A lift winch sits on the top rail of a contest robot. This part joins its gearmotor to the rail.

Datum: the output shaft's axis at the motor's face; z forward along the shaft, x to the side where the string drops.

- Gearmotor: 37 mm in diameter, 0.18 kg, its centre 7 mm below the shaft. Boss of 12 mm round the shaft, six M3 holes on a 31 mm circle about the motor's centre.
- Rail: top face 38 mm below the shaft, from z 22 to 42, with an M5 slot along z 32.
- Drum: 32 mm flanges, z 6.5 to 25.
- One string drops from the drum at x 10.3, anywhere from z 11 to 20, and must hang free.
- A second string leaves the drum's top towards +x, sloping about 28 degrees down.
- A jammed lift puts 97 N on either string.
- One a year.

Motor face and rail top are at right angles, so one bend in 3 mm aluminium 5052-H32 does it, laser-cut first, all but the notch. The inside radius is 4 mm.

The upright face has a 12.3 mm hole for the boss and uses the four motor holes nearest the foot. Its top is rounded about the motor's centre. The foot is 40 mm wide and reaches z 42, the rail's far edge, with two M5 holes 18 mm apart over the slot.

The falling string would hit the foot, so a notch 13 mm wide opens from the side at z 9.5 to 22.5. It covers every turn, and the string can be laid in without threading it. Its edge is only 2.5 mm from the end of the bend and would pull out of shape in the press brake, so the notch is cut after bending: a 13 mm hole at x 10.3, z 16, then two saw cuts in from the side.

The notch leaves a neck 24 mm wide. The second string is the hard case: 97 N about 47 mm above the neck twists it with 4.6 N m, or about 70 MPa. The alloy yields in shear near 110 MPa.

CAD program (CadQuery, mm):

```python
"""Winch bracket. Here x points away from the falling string, against the brief's x, and y points down to the rail."""

from math import cos, radians, sin
import cadquery as cq

UNDERSIDE = 68
CLEAR_3 = 3.4
CLEAR_5 = 5.5
WHEEL_D = 60
SHAFT_OFFSET = 7
BOLT_CIRCLE = 31
BOSS_D = 12
FACE_HOLES = [(BOLT_CIRCLE / 2 * cos(radians(a)), SHAFT_OFFSET + BOLT_CIRCLE / 2 * sin(radians(a))) for a in range(0, 360, 60)]
BRACKET_T, BRACKET_R, BRACKET_WIDTH, BRACKET_REACH, BRACKET_FOOT_AT, BRACKET_PITCH = 3, 4, 40, 42, 32, 18
BRACKET_HEIGHT = UNDERSIDE - WHEEL_D / 2
STRING_D = 0.6
NOTCH_AT = 16
NOTCH_WIDTH = 13
WINCH_X = -53
FRONT_DRUM = dict(flange=32, barrel=20, wide=12, bore=6, screw_at=8)
PULLEY_ROOT = 16
PULLEY_X = -4
FRONT_STRINGS_X = (WINCH_X + (FRONT_DRUM["barrel"] + STRING_D) / 2, PULLEY_X + (PULLEY_ROOT + STRING_D) / 2)


def sized(d, points):
    return [(x, y, d) for x, y in points]


def angle_bracket(width, height, nose, reach, face_holes, foot_holes, notch=None):
    """The motor's face lies on z = 0, its shaft at the origin; the foot rises along +z with its seat at y = height."""
    inner = height - BRACKET_T
    part = (
        cq.Workplane("YZ")
        .polyline([(nose, 0), (height, 0), (height, reach), (inner, reach), (inner, BRACKET_T), (nose, BRACKET_T)])
        .close()
        .extrude(width / 2, both=True)
        .edges(cq.selectors.NearestToPointSelector((0, inner, BRACKET_T)))
        .fillet(BRACKET_R)
        .edges(cq.selectors.NearestToPointSelector((0, height, 0)))
        .fillet(BRACKET_R + BRACKET_T)
        .edges("|Y and >Z")
        .fillet(BRACKET_T)
    )
    part = part.union(cq.Workplane("XY").center(0, nose).circle(width / 2).extrude(BRACKET_T))
    for x, y, d in face_holes:
        part = part.cut(cq.Workplane("XY").center(x, y).circle(d / 2).extrude(BRACKET_T))
    seat = cq.Workplane("XZ", origin=(0, height, 0))
    for x, z, d in foot_holes:
        part = part.cut(seat.center(x, z).circle(d / 2).extrude(BRACKET_T))
    if notch:
        x, z, d = notch
        part = part.cut(seat.center(x - width / 2, z).slot2D(width + d, d).extrude(BRACKET_T))
    return part


MOTOR_BRACKET = dict(width=BRACKET_WIDTH, height=BRACKET_HEIGHT, nose=SHAFT_OFFSET, reach=BRACKET_REACH,
                     face_holes=[(0, 0, BOSS_D + 0.3), *sized(CLEAR_3, FACE_HOLES[:4])],
                     foot_holes=[(s * BRACKET_PITCH / 2, BRACKET_FOOT_AT, CLEAR_5) for s in (-1, 1)])
WINCH_BRACKET = dict(MOTOR_BRACKET, notch=(WINCH_X - FRONT_STRINGS_X[0], NOTCH_AT, NOTCH_WIDTH))  # the notch lets the string down from any turn of the drum

result = angle_bracket(**WINCH_BRACKET)
```
